Rotating axle for one driven wheel of a crop robot. Heights run from the wheel's mounting face into the hub.

- Wheel: four M10 bolts on a 100 mm circle, 53 mm pilot. The tyre's middle is at height 35; its radius is 200.
- Load: 2.2 kN upward, with 1.77 kN sideways at the ground.
- Two tapered roller bearings, 45 bore and 20 wide, from 19 to 39 and from 51 to 71. The far one is set by an M45 × 1.5 locknut with a tab washer, whose tab is 6 wide.
- Shaft seal for 55 mm, between 10.5 and 18.5; grit and water outside it.
- A cap with a 28 × 2.5 O-ring plugs the 32 mm bore from the wheel's end, as far as height 8, and keeps the same grit and water out.
- A gearbox shaft comes from the far end as far as height 47: spline ISO 14, 6 × 21 × 25, up to 180 N·m, torque only.
- 160 a year.

The worst section is the flange's root, around the seal land. At the wheel's face 1.77 kN × 200 mm plus 2.2 kN × 35 mm makes 431 N·m, or 4.3 kN on a bolt in line with the load. With a lever of 22.5 mm to the land, and a quarter of the land's girth to carry it, 43 mm by 10 mm, that is about 135 MPa. At the first bearing, 1.77 kN × 200 mm plus 2.2 kN × 16 mm makes 389 N·m. On 45 mm with a 32 mm bore that is 58 MPa. Both are easy for C45, which yields at about 300 MPa and can also be hardened where the seal runs.

It is turned in two chuckings. The flange is 124 across and 10 thick, tapped M10 right through, with the 53 mm pilot standing 8 mm proud. The seal land is induction hardened and ground, because grit would score soft steel.

The first bearing seat is ground for a press fit; the second is 0.01 under size, so the locknut can slide its bearing while setting the pair. A 7 mm slot in the thread takes the washer's tab.

The spline is broached from height 45 to 83. Over its 36 mm of contact, 180 N·m gives about 38 MPa on the flanks. Zinc plating protects the rest.

The part in FreeCAD (millimetres):

```python
"""Wheel spindle."""

import math
import FreeCAD as App
import Part
from FreeCAD import Vector

WHEEL_PCD = 100
WHEEL_BOLT_ANGLE = 30
WHEEL_PILOT_D = 53
SHAFT_D = 45
BEARING_W = 20
BEARING_SEAT_D, PUSH_SEAT_D = SHAFT_D + 0.015, SHAFT_D - 0.01  # ground to m5, and to h6 under the cone that the locknut sets
SEAL_BORE = 55
TAB_W = 6
TAB_R = 20
FLANGE_T = 10
BEARING_Z = 19
WEB_T = 12
WEB_Z = (BEARING_Z + BEARING_W, BEARING_Z + BEARING_W + WEB_T)
STACK_TOP = WEB_Z[1] + BEARING_W
RELIEF_D, RELIEF_W = 42.6, 3  # DIN 76 thread relief
SPINDLE_FLANGE_D, SPINDLE_END, SPINDLE_BORE, SPINDLE_BORE_END = 124, 83, 32, 45
SPLINE_TEETH = 6
SPLINE_BORE, SPLINE_D, SPLINE_W = 21, 25, 5  # ISO 14, 6 x 21 x 25; the gearbox floats in it and passes on torque only
PILOT_H = 8
Z = Vector(0, 0, 1)


def sin(angle):
    return math.sin(math.radians(angle))


def cos(angle):
    return math.cos(math.radians(angle))


def ring(pcd, count, start=0):
    return [(pcd / 2 * cos(start + 360 * k / count), pcd / 2 * sin(start + 360 * k / count)) for k in range(count)]


def section(profile):
    """The half section of a round piece about z, from (radius, z) corners."""
    points = [Vector(r, 0, z) for r, z in profile]
    return Part.Face(Part.makePolygon(points + points[:1]))


def holes(starts, along, d, depth):
    return [Part.makeCylinder(d / 2, depth, start, along) for start in starts]


def level(points, z):
    return [Vector(x, y, z) for x, y in points]


SHAFT_SEATS = [(SEAL_BORE / 2, FLANGE_T), (SEAL_BORE / 2, BEARING_Z - 0.8), (SEAL_BORE / 2 - 0.5, BEARING_Z), (BEARING_SEAT_D / 2, BEARING_Z),
               (BEARING_SEAT_D / 2, WEB_Z[0] + 1), (PUSH_SEAT_D / 2, WEB_Z[0] + 1.5)]


def shaft_slot(floor, width, start, end):
    """Milled on x from the shaft's end; it has its full width from start on."""
    top = end + width
    a, b = Vector(floor, -width / 2, start), Vector(floor, width / 2, start)
    c, d = Vector(floor, width / 2, top), Vector(floor, -width / 2, top)
    return Part.Face(Part.Wire([
        Part.Arc(a, Vector(floor, 0, start - width / 2), b).toShape(),
        Part.LineSegment(b, c).toShape(),
        Part.LineSegment(c, d).toShape(),
        Part.LineSegment(d, a).toShape(),
    ]))


def threaded_end(relief, end, seat):
    """The shaft's end with its M45 x 1.5 thread."""
    return [(seat / 2, relief), (RELIEF_D / 2, relief), (RELIEF_D / 2, relief + RELIEF_W), (SHAFT_D / 2, relief + RELIEF_W), (SHAFT_D / 2, end - 1.2), (SHAFT_D / 2 - 1.2, end)]


SPINDLE_PROFILE = [(SPINDLE_BORE / 2 + 0.5, -PILOT_H), (WHEEL_PILOT_D / 2 - 1, -PILOT_H), (WHEEL_PILOT_D / 2, 1 - PILOT_H), (WHEEL_PILOT_D / 2, 0), (SPINDLE_FLANGE_D / 2 - 1, 0),
                   (SPINDLE_FLANGE_D / 2, 1), (SPINDLE_FLANGE_D / 2, FLANGE_T), *SHAFT_SEATS, *threaded_end(STACK_TOP - 2, SPINDLE_END, PUSH_SEAT_D), (SPLINE_BORE / 2 + 1, SPINDLE_END),
                   (SPLINE_BORE / 2, SPINDLE_END - 1), (SPLINE_BORE / 2, SPINDLE_BORE_END), (SPINDLE_BORE / 2, SPINDLE_BORE_END), (SPINDLE_BORE / 2, 0.5 - PILOT_H)]
TAB_SLOT = (TAB_R - 0.5, TAB_W + 1, STACK_TOP - 1, SPINDLE_END)
WHEEL_BOLTS = ring(WHEEL_PCD, 4, WHEEL_BOLT_ANGLE)


def spline(d, width, start, end):
    """The spline's grooves, each from inside the bore out to d."""
    outside = Part.makeCylinder(d / 2, end - start, Vector(0, 0, start))
    groove = Part.makeBox(d, width, end - start, Vector(width, -width / 2, start))
    return [groove.rotated(Vector(0, 0, 0), Z, (k + 0.5) * 360 / SPLINE_TEETH).common(outside) for k in range(SPLINE_TEETH)]


spindle = section(SPINDLE_PROFILE).revolve(Vector(0, 0, 0), Z, 360)
spindle = spindle.cut(spline(SPLINE_D, SPLINE_W, SPINDLE_BORE_END, SPINDLE_END))
spindle = spindle.cut(shaft_slot(*TAB_SLOT).extrude(Vector(TAB_W, 0, 0)))
spindle = spindle.cut(holes(level(WHEEL_BOLTS, 0), Z, 10, FLANGE_T))

result = spindle.removeSplitter()
Part.show(result)
```
